A small carrier is wanted for the top limit switch of a milling machine's vertical slide, one a year. It hangs under a 15 mm head plate, in front of an upright. Measure forward from the upright's front face and down from the head plate's underside.

The slide's plate moves 45 mm forward. At the top of travel its upper edge is 20 mm down, and a 3 mm bevel on that edge pushes the switch's roller. The switch stands upright, 19.8 x 10.2 x 6.4 mm, with two M2 screws 9.5 apart. Their midpoint must be 30.6 forward and 28.2 down.

The carrier must move 1.5 mm forward or back to set the switching point. The head plate has slots for two M3 screws, 10 and 26 forward. Lower down, guide rails rise to 70 mm below the head plate. The roller's force is slight.

Almost no force acts here, so I mill it from 8 mm acetal, which takes M2 and M3 threads well enough for a switch.

The plate reaches from 2 to 40 mm forward. Behind, that leaves 0.5 mm to the upright when it is pushed right back by 1.5. In front, 3.5 mm stays clear of the slide at the other end of the setting. Sliding it toward the slide makes the bevel meet the roller earlier.

It hangs 38 mm down. This covers both switch screws, at 23.5 and 33 mm, and stops well above the rails. The two front corners are cut off at 8 mm.

The M3 threads are blind, in the top edge. The M2 threads go through the full 8 mm.

The model, in OpenSCAD:

```openscad
/* Switch plate, modelled lying on its side.

x runs forward from the upright's front face and y up from the head plate's underside; the switch sits on the face at z = 0. */

$fn = 96;

PITCH = 0.5;  // of the M3 thread
TAP_DRILL = 2.5;
GUIDE_20_TOP = 30;
PLATE_T = 15;
A_UNDER = 325;
A_H = 420;
C_UNDER = 320;
C_H = 400;
A_TOP = A_UNDER + A_H;
GUARD_L = 40;
GUARD_H = 38;
GUARD_T = 8;
GUARD_CORNER = 8;
GUARD_SCREW_IN = 3.5;
GUARD_SCREW_X = [10, 26];
Z_SPARE = 5;
TRIP_PAST = 0.5;
SWITCH_HOLES = 9.5;
ROLLER_X = 7;  // the roller's place along the switch
PRESSED = 14.4;  // its crest on a ramp: it switches at 14.8 and bottoms at 14
TRIP_LEAD = 1.3;  // it switches this far before the roller is on the flat
SETTING = 3;  // the run of the head plate's slots, along which this plate is set 0.4 past its switch's click
GUARD_GAP = SETTING / 2 + 0.5;  // the Z switch's plate stands off the upright, so that it can be set both ways
Z_BEVEL = 3;  // the bevel on the slide's plate is the Z switch's ramp
Z_SWITCH_Z = C_UNDER + C_H + Z_SPARE + TRIP_PAST - Z_BEVEL + TRIP_LEAD - ROLLER_X;

GUARD_SCREW_D = 3;
GUARD_SCREW_L = 16;
GUARD_SCREW_SINK = 8;
SWITCH_SCREW_D = 2;

// the switch's place on the plate
SWITCH_X = PLATE_T + GUIDE_20_TOP - PRESSED;
SWITCH_Y = Z_SWITCH_Z - A_TOP;

eps = 0.01;

// A blind thread, 1.5 pitches past the screw's tip, and its tap drill's hole, down from z = 0.
module tapped() {
    depth = ceil(GUARD_SCREW_L + GUARD_SCREW_SINK - PLATE_T + 1.5 * PITCH);
    drill_depth = depth + 2 * PITCH;
    translate([0, 0, -depth])
        cylinder(d = GUARD_SCREW_D, h = depth + eps);
    translate([0, 0, -drill_depth])
        cylinder(d = TAP_DRILL, h = drill_depth);
}

module switch_plate_outline() {
    polygon([
        [GUARD_GAP, 0],
        [GUARD_GAP, -GUARD_H],
        [GUARD_L - GUARD_CORNER, -GUARD_H],
        [GUARD_L, GUARD_CORNER - GUARD_H],
        [GUARD_L, -GUARD_CORNER],
        [GUARD_L - GUARD_CORNER, 0]
    ]);
}

module switch_plate() {
    difference() {
        linear_extrude(GUARD_T) switch_plate_outline();

        // threads for the head plate's screws
        for (x = GUARD_SCREW_X)
            translate([x, 0, GUARD_SCREW_IN])
                rotate([-90, 0, 0])
                    tapped();

        // threads for the switch's screws
        for (s = [-1, 1])
            translate([SWITCH_X, SWITCH_Y + s * SWITCH_HOLES / 2, -eps])
                cylinder(d = SWITCH_SCREW_D, h = GUARD_T + 2 * eps);
    }
}

switch_plate();
```
